- Carries the rear bearing of a motor in a robot joint, and its brake and circuit board.
- Datum: shaft axis and the motor support's end face.
- Support: 115.06 mm bore, 131 outside, three M4 threads on a 123 circle at 90°, 210° and 330°.
- Bearing: 6808, 52 × 7 mm. The rotor's air gap is 0.5 mm, so its seat must run true to the support's bore.
- Brake behind: three M4 on a 64 circle at 60°, 180° and 300°; it holds 10 N m.
- Board standoffs: three M3 on a 90 circle at 30°, 150° and 270°.
- Motor leads, with their plug fitted, pass at 0°, in a way 28 wide from radius 38.5 outward.
- Everything slides into a 132 mm bore.
- 300 a year.

Concentricity rules this part, so I turn it from thick 6061 tube. A spigot of 115.02 mm, 2 mm long, enters the support with 0.04 mm of play, and the 52 mm bearing seat is bored from the same side, in one chucking. The seat is held within 0.025 mm of the spigot, whose play adds 0.02 mm: together a small share of the 0.5 mm air gap.

Thickness follows from the bearing: 7.4 mm of seat and a 1.6 mm lip behind it make 9 mm. The same 9 mm takes the brake's M4 screws 7 mm deep, 1.75 diameters. Its 10 N m puts only about 100 N across each, so they need no inserts. The M3 threads for the standoffs go through as well.

The outside is 131 mm, 0.5 mm clear of the housing all round. A notch is milled open to the edge, not closed as a window, so the leads are laid in with their plug already on. It falls between the screw positions.

The part in build123d (millimetres):

```python
"""Bearing plate large. z = 0 is the mouth of the joint's housing; the motor support's end face is at z = 134, and the brake's side looks to +z."""

import math
from types import SimpleNamespace as Sizes
from build123d import *

PITCH = {3: 0.5, 4: 0.7, 5: 0.8, 6: 1, 8: 1.25, 10: 1.5, 12: 1.75, 15: 1, 16: 1, 18: 1, 20: 1.5, 22: 1.5}
CLEAR = {3: 3.4, 4: 4.5, 5: 5.5, 6: 6.6, 8: 9, 10: 11}
STANDOFF_TURN = 30
BRAKE_TURN = 60
PLATE_TURN = 90
MEGA_FIT, MICRO_FIT = Sizes(mouth=12, plug=24, z=9, pegs=(8.55, 3.02)), Sizes(mouth=7, plug=17, z=6, pegs=(2.35, 1.74))


def plug(kind, out, turn, inward=True):
    """A socket so far out from a board's middle; its mouth looks along the place's y."""
    return Sizes(kind=kind, place=Rot(0, 0, turn - 90) * Pos(0, out) * Rot(0, 0, 180 * inward))


def joint_size(**given):
    """A joint along its axis, from the mouth of its housing (z = 0) inward. Screw sets are (thread, length, count, circle).
    use names its brake and its board; the harness comes in by the first of its sockets and goes on by the second."""
    j = Sizes(**given)
    j.z_ring = j.z_main + j.main_w  # back of the crossed roller bearing
    j.z_shoulder = j.z_ring + j.lip  # the housing's shoulder
    j.z_web = j.z_ring + 1 + j.cup_l  # back of the gear
    j.z_stator = j.z_web + j.web + j.winding + 1
    j.z_end = j.z_stator + j.stack + j.winding + 2  # end of the motor support
    j.z_brake = j.z_end + 7
    j.z_board = j.z_brake + j.rear.standoff
    return j


ARM_REAR = Sizes(name="arm", journal=40, bearing=52, bearing_name="6808", tube=25, way=20, seal=42, brake=76, brake_l=18, brake_screws=(4, 25, 3, 64),
                 standoff=28, standoffs=90, board=106, board_hole=22, rings=(45, 50, 65), notch=(38.5, 28, 8), motor_plug=46, motor_pegs=(2.33, 10.87),
                 plugs={"shaft": plug(MEGA_FIT, 38, 180), "branch": plug(MEGA_FIT, 43.5, 90, False), "wrists": plug(MICRO_FIT, 37, 225)})
LARGE = joint_size(name="large", gear=40, r=88, wall=8, band=18, spigot=150, spigot_l=22, spigot_wall=9, radial=(6, 20, 16), disc=12, seat=158, z_main=8, main_w=24, race=120,
                   lip=5, collar=22, neck=132, hub=70, hub_t=6, boss_l=10, cup=102, cup_l=44, spline=124, spline_t=20, web=10, stator=115, rotor=82, stack=32, winding=6,
                   outer=(6, 35, 12, 144), output=(8, 25, 8, 94), flex=(8, 30, 10, 52), circular=(5, 30, 16, 113), plate=(4, 16, 3, 123), pin=(8, 20), rear=ARM_REAR,
                   use="arm", sockets=("shaft", "branch"), rated=345, peak=738, speed=120)


def outline(points):
    """A face through corners (x, y). A third number rounds that corner, or chamfers it if negative."""
    ends = []
    for before, point, after in zip([points[-1], *points], points, [*points[1:], points[0]]):
        corner, size = Vector(point[:2]), point[2] if len(point) > 2 else 0
        a, b = ((Vector(p[:2]) - corner).normalized() for p in (before, after))
        half = math.acos(max(-1, min(1, a.dot(b)))) / 2
        back = size / math.tan(half) if size > 0 else -size
        ends.append((corner + a * back, corner + (a + b).normalized() * (size / math.sin(half) - size) if size > 0 else None, corner + b * back))
    edges = []
    for (start, middle, end), following in zip(ends, [*ends[1:], ends[0]]):
        if (end - start).length > 1e-6:
            edges.append(Edge.make_line(start, end) if middle is None else Edge.make_three_point_arc(start, middle, end))
        if (following[0] - end).length > 1e-6:
            edges.append(Edge.make_line(end, following[0]))
    face = Face(Wire(edges))
    return face if face.normal_at().Z > 0 else -face


def oblong(x0, x1, y0, y1, corner=0):
    return outline([(x0, y0, corner), (x1, y0, corner), (x1, y1, corner), (x0, y1, corner)])


def turned(part, points):
    """Revolves a half section, given as (diameter, z) or (diameter, z, corner), about z."""
    part.profile = outline([(p[0] / 2, *p[1:]) for p in points])
    revolve(Plane.XZ * part.profile, Axis.Z)


def holes(part, spots, d, depth, counterbore=None, countersink=0, thread=0, ream=False):
    """Holes that go in along each spot's -z. counterbore: (diameter, depth); thread: the depth that is tapped."""
    core, above = d - PITCH[d] if thread else d, 0.2
    wall = [(d, -thread), (core, -thread)] if 0 < thread < depth else []
    foot = core if wall else d
    if counterbore:
        mouth = [(counterbore[0], above), (counterbore[0], -counterbore[1]), (d, -counterbore[1])]
    else:
        mouth = [(countersink + 2 * above, above), (d, (d - countersink) / 2)] if countersink else [(d, above)]
    section = [(0, above), *mouth, *wall, (foot, -depth), (0, -depth)]
    tool = Solid.revolve(Plane.XZ * outline([(a / 2, z) for a, z in section]), 360, Axis.Z)
    add([tool.moved(spot) for spot in spots], mode=Mode.SUBTRACT)
    part.holes = [*getattr(part, "holes", []), *(Sizes(at=s.position, along=-s.z_axis.direction, d=d, core=core, depth=depth, counterbore=counterbore,
                                                       countersink=countersink, thread=thread, ream=ream) for s in spots)]


def tapped(part, spots, m, depth, through=False):
    holes(part, spots, m, depth if through else depth + 3 * PITCH[m], thread=depth)


def finished(part):
    """The solid, with the turned section and the holes that it was built from."""
    piece = part.part
    piece.holes, piece.profile = getattr(part, "holes", []), getattr(part, "profile", None)
    return piece


def circle_of(d, count, z=0, turn=Location(), start=0, centre=(0, 0)):
    return [Pos(*centre) * Rot(0, 0, start + 360 * k / count) * Pos(d / 2, 0, z) * turn for k in range(count)]


def bolts(screws, z, turn=Location(), start=0):
    return circle_of(screws[3], screws[2], z, turn, start)


def board_screws(b, z):
    return circle_of(b.standoffs, 3, z, start=STANDOFF_TURN)


def plug_notch(j):
    """Open to the plate's edge: the motor's leads are laid in with their plug on, and the plug is drawn off its socket into it."""
    start, wide, corner = j.rear.notch
    return oblong(start, j.neck / 2 + wide / 2, -wide / 2, wide / 2, corner)


j = LARGE

b, face, pilot = j.rear, j.z_end - 2, j.stator + 0.02
with BuildPart() as part:
    turned(part, [(b.bearing + 0.02, face, -0.5), (pilot, face, -0.5), (pilot, j.z_end), (j.neck - 1, j.z_end, -0.3), (j.neck - 1, j.z_brake, -0.5), (b.bearing - 4, j.z_brake, -0.3),
                  (b.bearing - 4, face + 7.4), (b.bearing + 0.02, face + 7.4)])
    holes(part, bolts(j.plate, j.z_brake, start=PLATE_TURN), CLEAR[j.plate[0]], 9)
    tapped(part, bolts(b.brake_screws, j.z_brake, start=BRAKE_TURN), b.brake_screws[0], 9, through=True)
    tapped(part, board_screws(b, j.z_brake), 3, 9, through=True)
    extrude(Pos(0, 0, face) * plug_notch(j), 9, mode=Mode.SUBTRACT)

result = finished(part)
```
